- Steadies the coiled part of a capillary tube beside a compressor that runs at 3500 rpm, so that the thin copper does not shake itself to cracks.
- Coil: four turns of 2.5 mm tube, 40 mm mean radius, 36 g. Its axis is level, 56 mm above the steel floor of the pan that the stay stands on. Both tails leave at the bottom.
- Soft pads lie round the turns at both sides and the crown: 8 mm radially, 18 mm along the axis, 16 mm round the coil. Each is held by a cable tie, 3.6 x 1.2 mm.
- Room, from the coil's mid-plane: 15 mm to the pan's wall on one side, 18 mm to the compressor on the other.
- Condensate wets the floor.
- One per unit, 300 a year.

The compressor shakes at 3500/60 = 58 Hz, so the coil needs a stiff seat at several points. I hold it at three, with arms to both sides and upward. None points down, where the tails leave.

Post and arms are one flat plate of 2 mm DC01, laser-cut. It stands behind the coil, 9 mm from its mid-plane, so that the pads rest against it. Its back is 4 mm from the pan's wall.

The post is 50 mm wide. At its base a foot 24 mm long folds under the coil, where there is room to spot-weld it to the floor.

Each arm is 16 mm wide, like the pad, and has a slot of 2.5 x 5 mm. The tie goes through the slot and round the arm's tip, 8 mm further out, so it can't slide along the arm.

I estimate the lowest natural frequency at about 90 Hz, still to be tested. The stay is phosphated and powder-coated together with the pan. It isn't plated, since acid would stay in the lap under the foot. No coat reaches into that lap, so a bead of polyurethane sealant round the foot then keeps the condensate out.

CAD program (build123d, mm):

```python
"""Coil stay. Stands on the pan's floor; the capillary's coil is tied to its three arms, where its lowest mode is about 90 Hz.
The origin is the middle of the coil, 56 over that floor; +y points to the pan's near wall."""

from build123d import *

THIN = 1.0  # the pan's sheet
STRAP = 2.0  # the stay's sheet
PAN_Z = 179
FLOOR_Z = PAN_Z + THIN
TUBE_Z = 196
LINE_Y = 210
COIL_X, COIL_R, COIL_TURNS, COIL_LEAD = 274, 40, 4, 3  # the capillary's coil; 1.53 m in all pass 7 g/s from 31 bar
CAPILLARY_Y = LINE_Y - COIL_TURNS * COIL_LEAD
COIL_PAD = (8, 18, 16)
STAY_WIDTH, STAY_FOOT, STAY_ARMS = 50, 24, (0, 90, 180)  # width of the post, length of its foot, and the degrees of its arms
TIE_SLOT = (2.5, 5)
Y = Vector(0, 1, 0)
Z = Vector(0, 0, 1)
CUT = Mode.SUBTRACT


def pair(offset, middle=0):
    return (middle - offset, middle + offset)


CAPILLARY_COIL = Pos(COIL_X, (LINE_Y + CAPILLARY_Y) / 2, TUBE_Z + COIL_R)


def across_y(y):
    """The x-z plane at y; what is extruded from it grows toward -y."""
    return Plane.XZ.offset(-y)


def window(us, vs, radius=0, mode=Mode.ADD):
    """A rectangle between limits, in a sketch."""
    with Locations((sum(us) / 2, sum(vs) / 2)):
        if radius:
            RectangleRounded(abs(us[1] - us[0]), abs(vs[1] - vs[0]), radius, mode=mode)
        else:
            Rectangle(abs(us[1] - us[0]), abs(vs[1] - vs[0]), mode=mode)


def flange(start, end, back, rise, length, t, mitres=(0, 0), relief=False):
    """A square fold. Its outside corner runs from start to end; the sheet lies toward back and the flange stands toward rise.
    With relief, the sheet is first cut back for the fold and slit at both its ends."""
    start, run, r = Vector(start), (Vector(end) - Vector(start)).length, 2 * t
    along = (Vector(end) - start) / run

    def face(*corners):
        return Face(Wire.make_polygon([start + along * s + back * u + rise * v for s, u, v in corners]))

    if relief:
        slit = 1.25 * t
        notch = [(-slit, -t), (-slit, r + t), (0, r + t), (0, r), (run, r), (run, r + t), (run + slit, r + t), (run + slit, -t)]
        extrude(face(*[(s, u, 0) for s, u in notch]), t, rise, mode=CUT)
    revolve(face((0, r, 0), (run, r, 0), (run, r, t), (0, r, t)), Axis(start + (back + rise) * r, rise.cross(back)), 90)
    extrude(face((0, 0, r), (run, 0, r), (run - mitres[1], 0, length), (mitres[0], 0, length)), t, back)


thick, wide, high = COIL_PAD
back, floor = wide / 2 + STRAP, FLOOR_Z - CAPILLARY_COIL.position.Z
with BuildPart() as stay:
    with BuildSketch(across_y(back)):
        window(pair(STAY_WIDTH / 2), (floor + 2 * STRAP, 0))
        with Locations(*[Rot(0, 0, turn) for turn in STAY_ARMS]):
            window((-high / 2, COIL_R + thick / 2), pair(high / 2), STRAP)
            window((COIL_R - thick / 2 - TIE_SLOT[0], COIL_R - thick / 2), pair(TIE_SLOT[1] / 2), mode=CUT)
    extrude(amount=STRAP)
    flange((-STAY_WIDTH / 2, back, floor), (STAY_WIDTH / 2, back, floor), Z, -Y, STAY_FOOT, STRAP)

result = stay.part
```
